- A conveyor's belly pan, 1.5 mm stainless sheet and 1,024 mm wide, hangs under a feed hopper on two cross supports. This is one of them.
- Datum: mid-width, on the pan's flat underside.
- Below it, a bracket 40 mm wide and 4 mm thick stands 430 mm to each side, with a 9 mm hole. There may be up to 12 mm between bracket and pan.
- The pan must slide out forward for repair. Bolts can be reached only from below, and nothing may stand up through the pan.
- Load between the brackets: about 100 N, spread, its own weight included. The chains' weight bears outside them.
- Scrapers pass 1 mm above the pan, so it must not bow upward.
- Acid juice and wash water.
- Yearly need: 300.

The support stays with the pan when the pan slides out, so it is welded to it and carries the threads itself. Loose nuts above the brackets could not be reached.

I cut a flat bar from 10 mm 304, 900 × 30 mm. It reaches 20 mm past each bolt and covers the brackets' full width. The M8 holes are tapped through. An M8 × 12 bolt, through the 4 mm bracket, enters 8 mm and stops 2 mm short of the pan.

With 100 N spread over 860 mm, the bar sees 21 MPa and sags about 1.7 mm. The sag is downward, away from the scrapers. An upright bar would be stiffer, but the 12 mm under the pan leaves no height for it.

The same steel as the pan avoids corrosion between the two where juice collects.

CAD program (CadQuery, mm):

```python
"""Pan bearer. z = 0 is its underside, which lies on the brackets; the pan's underside, the brief's datum, is at z = 10."""

import cadquery as cq

BEARER_W = 30
BEARER_T = 10
PAN_BRACKET_X = 430

result = (
    cq.Workplane("XY")
    .box(2 * (PAN_BRACKET_X + 20), BEARER_W, BEARER_T, centered=(True, True, False))
    .edges("|Z")
    .fillet(3)
    .faces(">Z")
    .workplane(origin=(0, 0, BEARER_T))
    .pushPoints([(PAN_BRACKET_X, 0), (-PAN_BRACKET_X, 0)])
    .hole(8)
)
```
